The yoke joins an air cylinder to a plate that straightens the end of a bottle layer. Everything is measured from the cylinder's axis.

On the axis, the piston rod ends in an M16 x 1.5 stud. Two guide rods, 20 mm thick and tapped M10, stand 150 mm to each side. All three end in one plane, and the yoke lies across them. On the same side as the rods, two arms of stainless 304, 8 mm thick, lead to the plate. Their middles lie 94 mm to each side of the axis, and each arm meets the yoke over 50 mm of its width. The plate's middle stands 370 mm off the axis, square to the yoke's length.

The cylinder pushes with 1870 N, and the arms must take all of it if the plate jams. The unit hangs over open bottles, so flaking paint or rust is not acceptable. We build 12 a year.

Since it hangs over open glass, the yoke is stainless 304, left bare. The arms can be welded straight to it.

It is a flat bar shape, 350 x 60 mm, laser-cut from 16 mm plate. The length leaves 25 mm beyond each guide rod's axis. The 60 mm width gives the arms their 50 mm seams with a little over.

A jam sets the thickness. The cylinder pushes in the middle and the arms hold 94 mm to each side, so the bending moment is 935 N x 94 mm = 87,900 N mm. At the stud's hole 43.5 mm of width is left, with a section modulus of 1856 mm³. That makes 47 MPa in bending, well under the steel's yield. The plate stands 370 mm to one side of the axis, so a jam also twists the yoke, with 1870 N x 370 mm = 692,000 N mm. The guide rods have to hold that, so half of it passes through the yoke between each arm and the guide rod next to it. A section of 60 x 12 mm has a torsion modulus of 2510 mm³, which makes 138 MPa in shear, and 304 yields in shear at about 120 MPa. So the yoke is 16 mm thick: its torsion modulus is then 4280 mm³, which brings the shear down to 81 MPa. How the yoke and its bolted rod ends bear a jam is still to be tested.

The middle hole is 16.5 mm and the outer two are 11 mm. Their clearance lets the yoke settle on three parallel rods without forcing them.

The model, in CadQuery:

```python
"""End yoke."""

import cadquery as cq

CLEAR = {3: 3.4, 4: 4.5, 5: 5.5, 6: 6.6, 8: 9, 10: 11, 12: 13.5, 16: 17.5, 20: 22}  # ISO 273 clearance holes
YOKE_T = 16  # at 12, a jam would twist the yoke past its yield
BORE_63_STUD = 16  # ISO 15552
END_RODS = 150
YOKE_HALF_W = 30

yoke = (
    cq.Workplane("XY")
    .rect(2 * (END_RODS + 25), 2 * YOKE_HALF_W)
    .extrude(YOKE_T)
    .edges("|Z")
    .fillet(5)
)

# The holes for the piston rod's stud and the bolts of two guide rods.
yoke = (
    yoke.faces(">Z")
    .workplane(origin=(0, 0, YOKE_T))
    .hole(BORE_63_STUD + 0.5)
    .faces(">Z")
    .workplane(origin=(0, 0, YOKE_T))
    .pushPoints([(-END_RODS, 0), (END_RODS, 0)])
    .hole(CLEAR[10])
)

result = yoke
```
